An upright deck stands on a flat base in a warm, damp chamber at 37 °C. Leaks must not creep under the deck's foot, nor between the deck and the spill tray in front of it. Please design the seal for that joint. Heights are from the base, x from the deck's middle. The foot is 376 wide. The tray's rim is 372 wide, lies between 20 and 21.8 high, and its rear edge stops 2.8 in front of the deck. The tray stands loose on the base; its front edge is 201 in front of the deck, with 15 free before it. A leak sensor with an M8 barrel comes out of the deck at x -158, 7 high. Air slots in the deck begin 23 high and must stay open. Disinfectant gets on everything, and the tray is lifted out by hand for cleaning. 150 a year.

Two leak paths meet at the deck's foot. A flat strip closes the one between deck and tray, and a bead of silicone closes the one under the foot. The strip is soft closed-cell EPDM sponge, which stands warm water and common disinfectants, cut flat from 4 mm sheet and bonded to the deck's face.

The thickness comes from the tray. Its rim stops 2.8 from the deck, so it presses into 4 mm of sponge by 1.2; a sheet 0.5 too thin still leaves 0.7. Solid rubber, 3 thick, would be pressed in by only 0.2, which is less than that sheet's own tolerance of about 0.3. At about 35 kPa on 372 x 1.8 mm the sponge takes some 23 N, and the tray still lifts out by hand.

The tray stands loose, and without a hold at the front even sponge pushes it away until the two barely touch, which does not seal. The base's designer is therefore asked for two stops, 40 wide, 10 deep and 22 high, bonded to the base with epoxy at x -140 and 140. Their rear faces stand against the tray's front edge, 201 from the deck, and 5 of the 15 before it stay free. The tray goes in rear edge first, is pushed back into the sponge and let down behind the stops.

The strip is 22 high, between the rim's 21.8 and the air slots at 23, so the whole edge of the rim bears on rubber. It is 372 long, like the rim, and its lower edge stands on the base. There it only touches, without any squeeze, and the foot runs on for 2 mm at either end, so the strip alone would let leaks creep under the deck. A bead of neutral-cure silicone is therefore laid on the base under the foot's whole 376 before the deck is set down. An 8 mm hole fits closely round the sensor's barrel and leaves 3 mm of sponge beneath it.

The part in FreeCAD (millimetres):

```python
"""Deck seal. A strip of soft EPDM sponge on the deck's face, for the spill tray's rim to press into. x is from the deck's middle, y = 46 is the top of the base (the plinth), and z = 0 is the deck's face."""

import FreeCAD as App
import Part
from FreeCAD import Vector

PLINTH_Z = (10, 46)
LEAK_SENSOR = (-158, 53)
DECK_SEAL = (22, 4)  # height and thickness; the rim stops 2.8 from the deck and presses in by 1.2
SPILL_HALF = 186

high, thick = DECK_SEAL
part = Part.makeBox(2 * SPILL_HALF, high, thick, Vector(-SPILL_HALF, PLINTH_Z[1], 0))
part = part.cut(Part.makeCylinder(8 / 2, thick, Vector(*LEAK_SENSOR, 0)))

result = part
Part.show(result)
```
